The driving cameras of an outdoor robot sit in the nose of a limp plastic body, but must keep their aim relative to a sensor on the metal frame. Two stays tie nose to frame; this is one of them.

- The foot rests on a level seat with two M6 threads, 18 mm apart in line with the stay. The seat ends 12 mm ahead of the nearer thread.
- The nose takes two 4.2 mm screws, side by side and 36 mm apart, 93 mm above the seat. Measured level along the stay, they are 89 mm ahead of the nearer M6 thread.
- The nose wall leans outward: it makes 110° with the seat.
- Someone leaning on the nose puts about 50 N on each stay. It should give as little as possible.
- Plastic and frame don't meet exactly, so some adjustment is needed.
- Damp air, no direct rain. 200 a year.

Stiffness decides here, not strength. One strip of sheet, folded up by 70°, lies flat on both the seat and the nose wall.

I choose 3.04 mm mild steel. Its leg is about 99 mm long and 64 mm wide at the fold, so 50 N bends the leg by about 0.5 mm at a stress near 50 MPa. Aluminium of the same thickness would bend three times as far. The foot's own flex comes on top: leaning on the nose lifts the foot ahead of the nearer M6 screw, and over those 50 mm it adds about 1 mm. The stay so gives about 1.5 mm in all, which should be measured.

The blank is widest round the fold, and tapers to 22 mm at the tail and 54 at the tip. Bending is greatest at the nearer M6 screw, about 5.9 N m. There the strip is 45 mm wide less its hole, and the stress is near 100 MPa, well under the 235 MPa at which mild steel yields. Holes of 7.5 mm for the M6 screws and 5 mm for the nose screws give the adjustment. It is laser-cut, folded once and powder-coated against damp.

The model, in FreeCAD:

```python
"""Nose stay. Ties the fascia, with its cameras, and the tub's nose to the top of the frame.

The foot's underside lies at z = 0, on the seat (here called the spine); x runs ahead, and the M6 holes are at x = -52 and -70.
NOSE, TOP_Z and NOSE_STAY_AT are in the robot's frame: x to its left, y rearward from the front axle, z up from the floor.
"""

import math
import FreeCAD as App
import Part
from FreeCAD import Vector

MEDIUM = 3.04
BEND_R, BEND_K = 3.2, 0.43
TOP_Z = 545
WALL = 3.5
NOSE = [(0, -199, 673), (170, -103, 673), (0, -241, 773)]
NOSE_STAY_AT, NOSE_STAY_PITCH, NOSE_STAY_WIDTH = (81, 640), 36, 64  # x and z between its two screws in the fascia
NOSE_STAY_FOOT = (52, 70)  # from its bend to its screws in the frame
SPINE_Z = TOP_Z + MEDIUM
UP, DOWN = Vector(0, 0, 1), Vector(0, 0, -1)


def outline(corners, radius):
    """A face with rounded corners."""
    points = [Vector(x, y, 0) for x, y in corners]
    arcs = []
    for i, corner in enumerate(points):
        back = (points[i - 1] - corner).normalize()
        ahead = (points[(i + 1) % len(points)] - corner).normalize()
        half = back.getAngle(ahead) / 2
        reach = radius / math.tan(half)
        middle = corner + (back + ahead).normalize() * (radius / math.sin(half) - radius)
        arcs.append((corner + back * reach, middle, corner + ahead * reach))
    edges = []
    for i, arc in enumerate(arcs):
        edges.append(Part.LineSegment(arcs[i - 1][2], arc[0]).toShape())
        edges.append(Part.Arc(*arc).toShape())
    return Part.Face(Part.Wire(edges))


def allowance(angle, thickness):
    return math.radians(abs(angle)) * (BEND_R + BEND_K * thickness)


def facet_normal(facet):
    """One facet's normal, facing outward."""
    a, b, c = (Vector(*p) for p in facet)
    return (b - a).cross(c - a).normalize()


def nose_stay_rise():
    """The stay's foot lies on the spine, and its leg on the inside of the nose. Gives the x of the nose screws in the blank."""
    wall_z = NOSE_STAY_AT[1] - WALL * facet_normal(NOSE).z
    slope = (wall_z - SPINE_Z) / math.sin(math.radians(NOSE_STAY_FOLD))
    setback = (BEND_R + MEDIUM) * math.tan(math.radians(NOSE_STAY_FOLD / 2))
    return NOSE_STAY_BEND + allowance(NOSE_STAY_FOLD, MEDIUM) / 2 + slope - setback


NOSE_STAY_FOLD, NOSE_STAY_BEND = math.degrees(facet_normal(NOSE).getAngle(DOWN)), 1
NOSE_STAY_RISE = nose_stay_rise()


def nose_stay_blank():
    """x runs from the foot's tail, on the spine, to the tip of the leg, behind the fascia."""
    tail, tip = -NOSE_STAY_FOOT[-1] - 9, NOSE_STAY_RISE + 9
    edge = [(tail, 11), (-30, NOSE_STAY_WIDTH / 2), (20, NOSE_STAY_WIDTH / 2), (tip, NOSE_STAY_PITCH / 2 + 9)]
    blank = outline(edge + [(x, -y) for x, y in reversed(edge)], 5).extrude(UP * MEDIUM)
    drills = [Part.makeCylinder(7.5 / 2, MEDIUM + 2, Vector(-reach, 0, -1)) for reach in NOSE_STAY_FOOT]
    drills += [Part.makeCylinder(5 / 2, MEDIUM + 2, Vector(NOSE_STAY_RISE, side * NOSE_STAY_PITCH / 2, -1)) for side in (-1, 1)]
    for tool in drills:
        blank = blank.cut(tool)
    return blank


sheet = nose_stay_blank()
zone = allowance(NOSE_STAY_FOLD, MEDIUM)
near, far = NOSE_STAY_BEND - zone / 2, NOSE_STAY_BEND + zone / 2
base = sheet.common(Part.makeBox(200, 100, 20, Vector(near - 200, -50, -10)))
wing = sheet.common(Part.makeBox(200, 100, 20, Vector(far, -50, -10)))

hinge, axis = Vector(near, 0, MEDIUM + BEND_R), Vector(0, -1, 0)
y = NOSE_STAY_WIDTH / 2
section = Part.Face(Part.makePolygon([
    Vector(near, -y, 0), Vector(near, y, 0), Vector(near, y, MEDIUM), Vector(near, -y, MEDIUM), Vector(near, -y, 0),
]))
knee = section.revolve(hinge, axis, NOSE_STAY_FOLD)
wing = wing.translated(Vector(-zone, 0, 0)).rotated(hinge, axis, NOSE_STAY_FOLD)

result = base.multiFuse([knee, wing]).removeSplitter()
Part.show(result)
```
